A soft copper air pipe, 4 mm outside with a 0.8 wall, passes through an upright plate. Its jet hole sits 53 mm ahead of the plate and must stay aimed at a soldering tip, so the pipe may neither turn nor slide. A screw straight on the pipe would crush it. Design the piece that goes between the two.

The plate's hole is 6.6 across and 9 deep from the front, then 4.5 through to the back. An M4 screw comes down from above, 5 behind the plate's front face. The pipe goes in from the front and may have to come out again for service. The order is 400 a year.

Brass takes silver solder well and turns easily, so this is a short sleeve fixed to the pipe for good. The bore is 4.1, which leaves 0.05 all round for the solder to run into.

Outside it is 6.5, an easy fit in the 6.6 hole, and 8 long. Pushed to the floor of the hole, it lies from 1 to 9 behind the plate's face, so its middle is right under the screw.

There I mill a flat, 5 long and 2.8 from the axis. The screw's end bears on it, which sets the angle of the jet, and the full-round ends stop the sleeve from sliding. Under the flat 0.75 of brass is left over the pipe. Both ends are chamfered by 0.3. Once the air fitting is off the pipe's rear end, backing the screw out frees pipe and sleeve together.

The part in FreeCAD (millimetres):

```python
"""Pipe sleeve. Z runs rearward from its front end, which lies 1 behind the plate's front face; X points up, to the screw."""

import FreeCAD as App
import Part
from FreeCAD import Vector

UP = Vector(0, 0, 1)
ORIGIN = Vector(0, 0, 0)

PIPE_D = 4
PIPE_SLEEVE_D, PIPE_SLEEVE_L, PIPE_SLEEVE_FLAT, PIPE_SLEEVE_FLAT_W = 6.5, 8, 2.8, 5  # its flat takes the screw and clocks the pipe
PIPE_SLEEVE_OUTLINE = [(PIPE_SLEEVE_D - 0.6, 0), (PIPE_SLEEVE_D, 0.3), (PIPE_SLEEVE_D, PIPE_SLEEVE_L - 0.3), (PIPE_SLEEVE_D - 0.6, PIPE_SLEEVE_L)]


def spin(outline):
    """Revolves (diameter, distance) points about the Z axis."""
    points = [Vector(d / 2, 0, z) for d, z in outline]
    half = Part.Face(Part.makePolygon(points + points[:1]))
    return half.revolve(ORIGIN, UP, 360)


bore_d = PIPE_D + 0.1
sleeve = spin([(bore_d, 0), *PIPE_SLEEVE_OUTLINE, (bore_d, PIPE_SLEEVE_L)])

flat = Part.makeBox(
    PIPE_SLEEVE_D, PIPE_SLEEVE_D, PIPE_SLEEVE_FLAT_W,
    Vector(PIPE_SLEEVE_FLAT, -PIPE_SLEEVE_D / 2, (PIPE_SLEEVE_L - PIPE_SLEEVE_FLAT_W) / 2),
)
sleeve = sleeve.cut(flat)

result = sleeve
Part.show(result)
```
